This part carries the right-hand track's wheels on the frame of a 147 kg tracked slope mower. Datum: ground under the middle wheel, on the machine's centreline; x rearward, y outward, z up, in mm.

- Frame rail: outer face y 312, z 228 to 288.
- Three wheels, 130 across and 30 wide, at x -405, 0 and 405, y 400, z 91. Each pack is 71.2 wide and held by M10 bolts; the end wheels adjust by ±15.
- A separate flange at y 360 to 364, top at z 124, holds the packs' inner ends and joins this part.
- Sprocket, 203 across its teeth, at x 270, y 400, z 230, on a 30 mm shaft. A bearing pad 148 x 80 sits round the shaft.
- Pivot pin head, 22 across, at x 65, z 258, reaching y 317.
- The track's inner edge runs at y 325.
- Worst load: the whole machine on this track, 1,442 N.
- Mud and wet grass. 600 a year.

The wheels stand 86 mm outboard of the wall that carries them, so the worst load bends this part with 1,442 x 0.086 = 124 N m. I fold side wall, beam top and outer flange from one 4 mm S235 sheet, laser cut, with two bends of 4 mm inside radius. No weld then lies at the two folds. Averaged over the 670 mm wall, the stress is 124,000 / (670 x 4² / 6) = 69 MPa; it will be higher near the wheels.

The outer flange's inner face is at y 436, which leaves the pack 0.4 mm a side. It has an 11 mm hole for the middle wheel and slots with 30 mm of travel for the others. The wheels rise to z 156, through the beam top at z 128, so that has 38 mm wide slots, 4 mm clear each side. The rear slot runs on under the sprocket, whose teeth come within 0.5 mm of the beam top's level. The front and middle slots are drawn 165 mm long, for the front wheel's sake: at 150 mm, with that wheel slid in by the full 15 mm, its edges would run 1.4 mm into the slot's round end. At 165 mm they stay 3.2 mm clear there at the closest.

A 38 mm hole clears the shaft. A 32 mm hole takes the pin head, which so stays 8 mm from the track.

CAD program (CadQuery, mm):

```python
"""Right track plate."""

import cadquery as cq

CLEAR = {3: 3.4, 4: 4.5, 5: 5.5, 6: 6.6, 8: 9, 10: 11}  # clearance holes
FRAME_HALF = 312
RAIL_Z = 258
SHAFT_WAY = 38  # hole round the sprocket shaft
TRACK_Y = 400
BELT_T = 12
TREAD_H = 14
WHEEL_D = 130
AXLE_X = 405
AXLE_Z = TREAD_H + BELT_T + WHEEL_D / 2
SPROCKET_X, SPROCKET_Z = 270, 230
PLATE_T, PLATE_R = 4, 4
PLATE_FRONT, PLATE_KNEE, PLATE_TOE, PLATE_TOP = -250, 200, -285, 282
BEAM_TOP, BEAM_END, BEAM_GAP = 128, 385, 72
BEAM_OUTER = TRACK_Y + BEAM_GAP / 2 + PLATE_T
BEAM_INNER = TRACK_Y - BEAM_GAP / 2 - PLATE_T
FLANGE_R = BEAM_TOP - PLATE_T - PLATE_R - AXLE_Z
ADJUST = 30
WHEEL_SLOT_W, WHEEL_SLOT_L, SPROCKET_SLOT_X = 38, 165, 215  # long enough for the front wheel slid fully in
PLUG_WELD_AT, PLUG_WELD_D = (-215, 274), 6
PIVOT_X, PIVOT_SPAN = -305, 370
PIVOTS = (PIVOT_X, PIVOT_X + PIVOT_SPAN)
SLEEVE_WAY = 32


def make_left_track_plate():
    """Side plate, beam top and outer flange in one; drawn in the machine's frame."""
    wall_foot = BEAM_TOP + PLATE_R
    root = FRAME_HALF + PLATE_T + PLATE_R + 2
    bend = PLATE_R + PLATE_T  # outside radius of the bends
    under = BEAM_TOP - PLATE_T

    # beam top with its two bends
    plate = (
        cq.Workplane("YZ")
        .moveTo(-BEAM_OUTER, AXLE_Z + FLANGE_R - 1)
        .lineTo(-BEAM_OUTER, BEAM_TOP - bend)
        .tangentArcPoint((-BEAM_OUTER + bend, BEAM_TOP), relative=False)
        .lineTo(-FRAME_HALF - bend, BEAM_TOP)
        .tangentArcPoint((-FRAME_HALF - PLATE_T, wall_foot), relative=False)
        .lineTo(-FRAME_HALF - PLATE_T, wall_foot + 1)
        .lineTo(-FRAME_HALF, wall_foot + 1)
        .lineTo(-FRAME_HALF, wall_foot)
        .tangentArcPoint((-FRAME_HALF - bend, under), relative=False)
        .lineTo(-BEAM_OUTER + bend, under)
        .tangentArcPoint((-BEAM_OUTER + PLATE_T, under - PLATE_R), relative=False)
        .lineTo(-BEAM_OUTER + PLATE_T, AXLE_Z + FLANGE_R - 1)
        .close()
        .extrude(BEAM_END, both=True)
    )

    # front corner cut away, and slots for the wheels and the sprocket
    corner = (
        cq.Workplane("XY")
        .polyline([
            (-BEAM_END - 1, 0),
            (-BEAM_END - 1, 6 - BEAM_INNER),
            (PLATE_TOE - 30, 6 - BEAM_INNER),
            (PLATE_TOE, -root - 4),
            (PLATE_TOE, 0),
        ])
        .close()
        .extrude(PLATE_TOP)
    )
    for x, y, r in [(PLATE_TOE - 30, 6 - BEAM_INNER, 10), (PLATE_TOE, -root - 4, 4)]:
        corner = corner.edges(cq.selectors.NearestToPointSelector((x, y, PLATE_TOP / 2))).fillet(r)
    slots = (
        cq.Workplane("XY")
        .pushPoints([(-AXLE_X, -TRACK_Y), (0, -TRACK_Y)])
        .slot2D(WHEEL_SLOT_L, WHEEL_SLOT_W)
        .pushPoints([(AXLE_X, -TRACK_Y)])
        .slot2D(2 * (AXLE_X - SPROCKET_SLOT_X), WHEEL_SLOT_W)
        .extrude(PLATE_TOP)
    )
    plate = plate.cut(corner).cut(slots)

    # side plate
    wall = (
        cq.Workplane("XZ", origin=(0, -FRAME_HALF, 0))
        .polyline([
            (PLATE_TOE, wall_foot),
            (BEAM_END, wall_foot),
            (BEAM_END, PLATE_TOP),
            (PLATE_FRONT, PLATE_TOP),
            (PLATE_FRONT, PLATE_KNEE),
            (PLATE_TOE, wall_foot + 16),
        ])
        .close()
        .pushPoints([(SPROCKET_X, SPROCKET_Z)])
        .circle(SHAFT_WAY / 2)
        .pushPoints([(PIVOTS[1], RAIL_Z)])
        .circle(SLEEVE_WAY / 2)
        .pushPoints([PLUG_WELD_AT])
        .circle(PLUG_WELD_D / 2)
        .extrude(PLATE_T)
    )
    for x, z, r in [
        (BEAM_END, PLATE_TOP, 10),
        (PLATE_FRONT, PLATE_TOP, 5),
        (PLATE_FRONT, PLATE_KNEE, 30),
        (PLATE_TOE, wall_foot + 16, 10),
    ]:
        wall = wall.edges(cq.selectors.NearestToPointSelector((x, -FRAME_HALF - PLATE_T / 2, z))).fillet(r)

    # beam flange about the middle axle: round ends, a hole and two slots
    flange = (
        cq.Workplane("XZ", origin=(0, -BEAM_OUTER + PLATE_T, AXLE_Z))
        .slot2D(2 * AXLE_X + ADJUST + 2 * FLANGE_R, 2 * FLANGE_R)
        .pushPoints([(0, 0)])
        .circle(CLEAR[10] / 2)
        .pushPoints([(-AXLE_X, 0), (AXLE_X, 0)])
        .slot2D(ADJUST + CLEAR[10], CLEAR[10])
        .extrude(PLATE_T)
    )
    return plate.union(wall).union(flange)


result = make_left_track_plate().mirror("XZ")
```
